A rotary air union sits on top of a tool swivel. Its shaft turns with the tool; its casing, with five air tubes plugged into it, must not. Please design what keeps the casing from turning.

Datum is the swivel's axis. The casing is 70 mm in diameter and has an upright slot, 10.3 mm wide and 8 mm deep, along its full height. On the slot's side stands a brake caliper that doesn't turn. It has a flat top face within the slot's height, with two M5 threads 77 mm from the axis, 20 mm either side of the slot's centre line.

Allow 5 N m of seal drag, in both directions. The union runs on its own bearings, so don't push it sideways. Indoors. 60 a year.

The casing needs holding against turning only, which a tongue in its slot does both ways, so a flat T in 6 mm S235 does it, laser-cut and zinc-plated, with no bends.

The head of the T is 20 x 60 mm and lies on the caliper, with two 5.5 mm holes for M5 screws. The tongue is 10 mm wide, so it has 0.3 mm of play in the slot. It enters 6 mm and stops 2 mm short of the bottom. The union can then run slightly out of true without jamming on the tongue. The drag still pushes it sideways, though.

Drag of 5 N m at 32 mm radius is 156 N on the tongue. Its free lever to the edge of the head is 35 mm, which makes 5.5 N m. A 10 x 6 mm section sees about 55 MPa from that, with a wide margin.

The casing feels the same 156 N. One tongue holds it by a force at one side, not by a couple, so the union's bearings carry that force and the wish not to push it sideways isn't met. Before the stay is made, get the side load that the union's maker permits. If it is under 156 N, the machine needs a union that can carry it.

The part in FreeCAD (millimetres):

```python
"""Union stay. The origin is the centre of the swivel brake's pads, seen from above; the swivel's axis is at x = -111. z = 0 is the face that lies on the caliper."""

import FreeCAD as App
import Part
from FreeCAD import Vector

CLEAR = {4: 4.5, 5: 5.5, 6: 6.6, 8: 9, 10: 11, 12: 13.5, 16: 17}  # ISO 273
YOKE_IN = 46
BRAKE_POST_T = 15
BOSS_D = 100
UNION_D = 70
STAY_T, STAY_W, STAY_BAR, STAY_TONGUE, STAY_IN = 6, 60, 20, 10, 6  # lies on the swivel's yoke; its tongue enters a slot in the union's casing
STAY_SCREWS = [(-34, y) for y in (-20, 20)]  # from the pad's centre
SWIVEL_PAD_R = BOSS_D / 2 + BRAKE_POST_T + YOKE_IN

bar_x, tip = STAY_SCREWS[0][0], UNION_D / 2 - STAY_IN - SWIVEL_PAD_R
bar = Part.makeBox(STAY_BAR, STAY_W, STAY_T, Vector(bar_x - STAY_BAR / 2, -STAY_W / 2, 0))
bar = bar.makeFillet(4, [e for e in bar.Edges if e.BoundBox.ZLength > STAY_T / 2])
tongue = Part.makeBox(bar_x - tip, STAY_TONGUE, STAY_T, Vector(tip, -STAY_TONGUE / 2, 0))
stay = bar.fuse(tongue).removeSplitter()
for x, y in STAY_SCREWS:
    stay = stay.cut(Part.makeCylinder(CLEAR[5] / 2, STAY_T + 2, Vector(x, y, -1)))

result = stay
Part.show(result)
```
